Body of an SK40 hydraulic expansion chuck, 3,000 a year. Taper, flange and AF inlets follow ISO 7388-1, the stud seat ISO 7388-3. Gauge length at most 90; at most 50 across ahead of the flange.

Distances run back from the nose face:
- Brazed-in H13 sleeve, 23.45 x 48, flush. Oil at 1,100 bar round it at 5–22 and 25–42. It shares the body's only high-temperature furnace run.
- Shank 20 h6, 53 deep.
- Pump, reached from the side: M10x1 screw stopping on a 60-degree cone, 8 mm piston, stroke 5.
- Fill and vent openings, each closed by a 3 mm ball and M4x4 screw; cap 4.4 x 1 over the vent.
- Depth stop M12x1: head 10.4; flange 13.8, its front face moving from 100.5 to 90.5; wire snap ring for a 14 bore at 103.3.
- Two M4x0.5 coolant screws whose cones shut 3 mm feeds.

Balance: G6.3 at 18,000 rpm.

The sleeve is H13 and there is one furnace run, so the body is H13 too and one quench hardens both. It is turned from bar, milled, drilled and tapped soft, then ground.

The nose is 42 across, leaving 9.25 of wall round the 23.5 seat. Two recesses of 29, flush with the outer ends of the oil spaces, keep the notch off the braze's edge; the wall there is still 6.

That nose cannot take an M10 thread across it, so the pump sits in the 49.8 collar, 14.5 off the axis. It slants 20 degrees back into the flange to clear the room behind the shank.

One straight 2 mm bore from the flange's back face crosses the cylinder's end and reaches the rear recess, so a single ball closes it. The vent opens through the nose.

The coolant feeds start in the gripper groove's root, where their screws lie out of the gripper's way. Two shallow holes in the collar balance the pump's mouth and the notch.

The model, in CadQuery:

```python
"""Body. z runs from the gauge plane toward the nose, whose face is at z = 80.5; x points to the deep drive slot."""

import cadquery as cq
from math import radians, sqrt, tan

GAUGE_D, TAPER_L, TAPER = 44.45, 68.4, 7 / 24
TAIL_Z, TAIL_D, TAIL_ROUND = -TAPER_L, GAUGE_D - TAPER * TAPER_L, 1
NECK_D, NECK_Z, NECK_FILLET = 43.6, 0.5, 0.8
FLANGE_D, FLANGE_BACK, FLANGE_FRONT, EDGE = 63.55, 3.2, 19.1, 0.5
VEE_Z, VEE_W, VEE_ROOT_D, VEE_ROOT_W, VEE_ANGLE = 11.1, 7.1, 56.25, 3.75, 60
VEE_KNEE_D = FLANGE_D - (VEE_W - VEE_ROOT_W) / tan(radians(VEE_ANGLE / 2))
SLOT_W, SLOT_END_Z, SLOT_CHAMFER, SLOT_FILLET = 16.1, 21, 0.8, 0.5
DEEP_FLOOR, SHALLOW_FLOOR, NOTCH, NOTCH_CHAMFER = 22.8, 25, 18.5, 0.6
SLOT_KNEE, FLARE_FLOOR = sqrt(FLANGE_D**2 - SLOT_W**2) / 2 - SLOT_CHAMFER, SHALLOW_FLOOR + SLOT_CHAMFER
PILOT_D, PILOT_DEPTH, PILOT_MOUTH_D = 17, 8.2, 18.5
STUD_M, STUD_PITCH, STUD_THREAD = 16, 2, 38  # 32 of full thread and the tap's lead
COLLAR_D, COLLAR_Z, SHOULDER_ANGLE, BLEND = 49.8, 37.5, 30, 1.2
NOSE_D, NOSE_Z, TIP_D, TIP_L = 42, 80.5, 40, 9
SHOULDER_Z = COLLAR_Z + (COLLAR_D - NOSE_D) / 2 * tan(radians(SHOULDER_ANGLE))
RING_Z, RING_PITCH, RING_COUNT, RING_R, RING_DEPTH = 61, 3.5, 3, 0.5, 0.25
RING_ZS = [RING_Z + i * RING_PITCH for i in range(RING_COUNT)]
INSERTION = 53
FLOOR_Z = NOSE_Z - INSERTION
SEAT_D, SLEEVE_L, RUN_OUT_D, FLOOR_CHAMFER = 23.5, 48, 20.2, 1
SEAT_Z = NOSE_Z - SLEEVE_L
LEAD_ANGLE, DRILL_POINT = 30, 118
LEAD = 1 / tan(radians(LEAD_ANGLE))  # length of a lead-in cone per mm of radius
POINT = 1 / tan(radians(DRILL_POINT / 2))  # likewise of a drill's point
BAND_L = 17
BAND_ZS = (6, 26)
BREAK = 0.3
RECESS_D, RECESS_W, RECESS_FILLET = 29, 2.4, 0.8
RECESS_ZS = (SEAT_Z + BAND_ZS[0], SEAT_Z + BAND_ZS[1] + BAND_L - RECESS_W)


def polar(angle, d, z, tilt):
    """A place on a circle about Z, its own axis tilted from Z in the radial plane."""
    return cq.Location((0, 0, 0), (0, 0, 1), angle) * cq.Location((d / 2, 0, z), (0, 1, 0), tilt)


CYLINDER_OFFSET, MOUTH_D, MOUTH_FLOOR = 14.5, 10.5, 12
CYLINDER_Z, CYLINDER_SLANT, CYLINDER_TURN = 19.2, 20, -3
CLAMP_M, CLAMP_PITCH, CLAMP_THREAD, CLAMP_DRILLED = 10, 1, 12.5, 14
CYLINDER_D = 8
CYLINDER_DEPTH = 26.5
CONE_D = 8.8
CLAMP = (
    cq.Location((0, 0, 0), (0, 0, 1), CYLINDER_TURN)
    * cq.Location((-CYLINDER_OFFSET, 0, CYLINDER_Z), (1, 0, 0), 90 - CYLINDER_SLANT)
    * cq.Location((0, 0, MOUTH_FLOOR))
)
# Taps: m, pitch, thread, drilled
OIL_D = 2
FILL_TAP, FILL_DEPTH, FILL_CIRCLE, FILL_ANGLE, FILL_SLANT = (4, 0.7, 5.7, 6.8), 38.5, 50, 131, 16
FILL = polar(FILL_ANGLE, FILL_CIRCLE, FLANGE_BACK, 180 - FILL_SLANT)
VENT_Z, CAP_SEAT_D, CAP_SEAT_DEPTH = 50, 4.5, 1.1
VENT_TAP, VENT_DEPTH = (4, 0.7, 6.8, 7.9), 10
VENT = cq.Plane(origin=(NOSE_D / 2, 0, VENT_Z), xDir=(0, 1, 0), normal=(1, 0, 0)).location
INLET_D, INLET_CIRCLE, INLET_ANGLES = 4, 54, (-70, 110)
INLET_SLANT, INLET_MOUTH, INLET_DEPTH = 45, 4.5, 10.5
FEED_TAP = (4, 0.5, 9.2, 10)
FEED_D = 3
FEED_DEPTH = 23.5
INLETS = [polar(a, INLET_CIRCLE, FLANGE_BACK, 180 - INLET_SLANT) for a in INLET_ANGLES]
FEEDS = [polar(a, VEE_ROOT_D, VEE_Z, 90) for a in INLET_ANGLES]
STOP_M = 12
STOP_PITCH = 1
STOP_L = 50
STOP_TRAVEL = 10
STOP_FLANGE_D = 13.8
STOP_FLANGE_L = 2.5
GUIDE_D, GUIDE_DEPTH, STOP_TAPPED = 10.5, 14, 19
SNAP_WIRE = 1
SNAP_GROOVE_W = 1.1
PASSAGE_D = STUD_M - STUD_PITCH
STOP_Z = FLOOR_Z - STOP_L
PASSAGE_END_Z = STOP_Z + STOP_FLANGE_L + STOP_TRAVEL
SNAP_Z = STOP_Z + BREAK + (PASSAGE_D - STOP_FLANGE_D) / 2 - SNAP_WIRE / sqrt(2)
BALANCE_D, BALANCE_DEPTH, BALANCE_ANGLES = 10, 4.9, (45, 85)
BALANCE_Z = 26.5
BALANCERS = [polar(a, COLLAR_D, BALANCE_Z, 90) for a in BALANCE_ANGLES]


def turned(*points):
    """A solid of revolution about Z from a polygon of (diameter, z) corners."""
    return cq.Workplane("XZ").polyline([(d / 2, z) for d, z in points]).close().revolve()


def drilling(d, depth, point=POINT, above=0):
    """The room that a drill leaves below z = 0."""
    return turned((0, above), (0, -depth - d / 2 * point), (d, -depth), (d, above)).val()


def tapped(tap, hole_d, depth, above=0):
    """The room of a thread, its core hole and the passage that goes on from there."""
    m, pitch, thread, drilled = tap
    core = m - pitch
    # Depth of the edge of the passage, on which a ball or a cone sits
    seat_depth = drilled + (core - hole_d) / 2 * POINT
    return turned(
        (0, above), (0, -depth - hole_d / 2 * POINT), (hole_d, -depth), (hole_d, -seat_depth),
        (core, -drilled), (core, -thread), (m, -thread), (m, above),
    ).val()


def rims(part, *places):
    """The circular edges about Z at these (diameter, z) places."""
    return part.edges("%CIRCLE").filter(
        lambda e: any(abs(e.radius() - d / 2) < 1e-3 and abs(e.Center().z - z) < 1e-3 for d, z in places)
    )


body = turned(
    (0, TAIL_Z), (TAIL_D, TAIL_Z), (GAUGE_D, 0), (NECK_D, NECK_Z), (NECK_D, FLANGE_BACK),
    (FLANGE_D, FLANGE_BACK), (FLANGE_D, FLANGE_FRONT), (COLLAR_D, FLANGE_FRONT), (COLLAR_D, COLLAR_Z),
    (NOSE_D, SHOULDER_Z), (NOSE_D, NOSE_Z - TIP_L), (TIP_D, NOSE_Z), (0, NOSE_Z),
)
body = rims(body, (TAIL_D, TAIL_Z)).fillet(TAIL_ROUND)
body = rims(body, (NECK_D, FLANGE_BACK)).fillet(NECK_FILLET)
body = rims(body, (COLLAR_D, FLANGE_FRONT), (NOSE_D, SHOULDER_Z)).fillet(BLEND)
body = rims(body, (COLLAR_D, COLLAR_Z), (TIP_D, NOSE_Z)).fillet(EDGE)
body = rims(body, (FLANGE_D, FLANGE_BACK), (FLANGE_D, FLANGE_FRONT)).chamfer(EDGE)

# Gripper groove, and the rings on the nose
body = body.cut(turned(
    (VEE_ROOT_D, VEE_Z - VEE_ROOT_W / 2), (VEE_KNEE_D, VEE_Z - VEE_ROOT_W / 2), (FLANGE_D, VEE_Z - VEE_W / 2),
    (FLANGE_D, VEE_Z + VEE_W / 2), (VEE_KNEE_D, VEE_Z + VEE_ROOT_W / 2), (VEE_ROOT_D, VEE_Z + VEE_ROOT_W / 2),
))
body = body.cut(
    cq.Workplane("XZ")
    .pushPoints([(NOSE_D / 2 - RING_DEPTH + RING_R, z) for z in RING_ZS])
    .circle(RING_R)
    .revolve()
)

# Stud seat and central passage
body = body.cut(turned(
    (0, TAIL_Z), (PILOT_MOUTH_D, TAIL_Z), (PILOT_D, TAIL_Z + (PILOT_MOUTH_D - PILOT_D) / 2 * LEAD),
    (PILOT_D, TAIL_Z + PILOT_DEPTH), (STUD_M, TAIL_Z + PILOT_DEPTH), (STUD_M, TAIL_Z + STUD_THREAD),
    (PASSAGE_D, TAIL_Z + STUD_THREAD), (PASSAGE_D, PASSAGE_END_Z), (0, PASSAGE_END_Z),
))

# Sleeve seat with its recesses, and room for the shank's end
seat = turned(
    (0, FLOOR_Z), (RUN_OUT_D - 2 * FLOOR_CHAMFER, FLOOR_Z), (RUN_OUT_D, FLOOR_Z + FLOOR_CHAMFER),
    (RUN_OUT_D, SEAT_Z), (SEAT_D, SEAT_Z), (SEAT_D, NOSE_Z), (0, NOSE_Z),
)
body = body.cut(rims(seat, (SEAT_D, SEAT_Z)).fillet(EDGE))
body = body.cut(
    cq.Workplane("XZ")
    .pushPoints([(SEAT_D / 2, z + RECESS_W / 2) for z in RECESS_ZS])
    .rect(RECESS_D - SEAT_D, RECESS_W)
    .revolve()
    .edges("%CIRCLE")
    .fillet(RECESS_FILLET)
)

# Thread, lead-in and guide of the depth stop, and the groove of its snap ring
STOP_CORE_D = STOP_M - STOP_PITCH
body = body.cut(turned(
    (0, PASSAGE_END_Z), (STOP_M, PASSAGE_END_Z), (STOP_M, PASSAGE_END_Z + STOP_TAPPED),
    (STOP_CORE_D, PASSAGE_END_Z + STOP_TAPPED), (STOP_CORE_D, FLOOR_Z - GUIDE_DEPTH),
    (GUIDE_D, FLOOR_Z - GUIDE_DEPTH + (STOP_CORE_D - GUIDE_D) / 2 * LEAD), (GUIDE_D, FLOOR_Z), (0, FLOOR_Z),
))
body = body.cut(
    cq.Workplane("XY", origin=(0, 0, SNAP_Z + (SNAP_GROOVE_W - SNAP_WIRE) / 2))
    .cylinder(SNAP_GROOVE_W, (PASSAGE_D + SNAP_WIRE) / 2)
)

# Drive slots, the deep one running out into the collar, with chamfered lips and front edges
for turn, floor in ((0, DEEP_FLOOR), (180, SHALLOW_FLOOR)):
    slot = (
        cq.Workplane("YZ", origin=(floor, 0, 0))
        .slot2D(2 * SLOT_END_Z + SLOT_W, SLOT_W, 90)
        .extrude(SLOT_W)
        .edges("<X")
        .fillet(SLOT_FILLET)
    )
    lip = [(SLOT_KNEE + rise, SLOT_W / 2 + rise) for rise in (0, SLOT_CHAMFER)]
    lips = cq.Workplane("XY").polyline([(x, -y) for x, y in lip] + lip[::-1]).close().extrude(SLOT_END_Z)
    flare = [(SLOT_W / 2 + rise, FLANGE_FRONT - SLOT_CHAMFER + rise) for rise in (0, SLOT_CHAMFER)]
    front = (
        cq.Workplane("YZ", origin=(FLARE_FLOOR, 0, 0))
        .polyline([(-y, z) for y, z in flare] + flare[::-1])
        .close()
        .extrude(SLOT_W)
    )
    for tool in (slot, lips, front):
        body = body.cut(tool.rotate((0, 0, 0), (0, 0, 1), turn))

# Orientation notch
body = body.cut(
    cq.Workplane("YZ", origin=(-NOTCH, 0, 0))
    .polyline([
        (-FLANGE_D / 2, FLANGE_BACK), (NOTCH_CHAMFER - NOTCH, FLANGE_BACK), (-NOTCH, FLANGE_BACK + NOTCH_CHAMFER),
        (-NOTCH, FLANGE_FRONT - NOTCH_CHAMFER), (2 * NOTCH_CHAMFER - NOTCH, FLANGE_FRONT + NOTCH_CHAMFER),
        (-FLANGE_D / 2, FLANGE_FRONT + NOTCH_CHAMFER),
    ])
    .close()
    .extrude(-NOTCH)
)

# Pressure cylinder
body = body.cut(cq.Workplane(cq.Plane(CLAMP)).circle(MOUTH_D / 2).extrude(COLLAR_D / 2))
body = (
    body.edges(cq.selectors.BoxSelector(
        (-COLLAR_D / 2, -COLLAR_D / 2, FLANGE_FRONT + BLEND), (0, -SLOT_W / 2, COLLAR_Z)))
    .filter(lambda e: e.geomType() == "BSPLINE")
    .chamfer(BREAK)
)
CLAMP_CORE_D = CLAMP_M - CLAMP_PITCH
cylinder = turned(
    (0, 0), (CLAMP_M, 0), (CLAMP_M, -CLAMP_THREAD), (CLAMP_CORE_D, -CLAMP_THREAD), (CLAMP_CORE_D, -CLAMP_DRILLED),
    (CONE_D, -CLAMP_DRILLED), (CYLINDER_D, -CLAMP_DRILLED - (CONE_D - CYLINDER_D) / 2 * LEAD),
    (CYLINDER_D, -CYLINDER_DEPTH), (0, -CYLINDER_DEPTH - CYLINDER_D / 2 * POINT),
)
body = body.cut(cylinder.val().moved(CLAMP))

# Fill bore and vent
body = body.cut(tapped(FILL_TAP, OIL_D, FILL_DEPTH, above=FILL_TAP[0] / 2).moved(FILL))
body = body.cut(drilling(CAP_SEAT_D, CAP_SEAT_DEPTH, point=0).moved(VENT))
body = body.cut(tapped(VENT_TAP, OIL_D, VENT_DEPTH).moved(VENT))

# Coolant inlets, necked before they meet the feeds from the groove to the central passage
for inlet in INLETS:
    body = body.cut(drilling(INLET_D, INLET_MOUTH, above=INLET_D).moved(inlet))
    body = body.cut(drilling(FEED_D, INLET_DEPTH).moved(inlet))
for feed in FEEDS:
    body = body.cut(tapped(FEED_TAP, FEED_D, FEED_DEPTH, above=FEED_TAP[0]).moved(feed))

for balancer in BALANCERS:
    body = body.cut(drilling(BALANCE_D, BALANCE_DEPTH).moved(balancer))

result = body
```
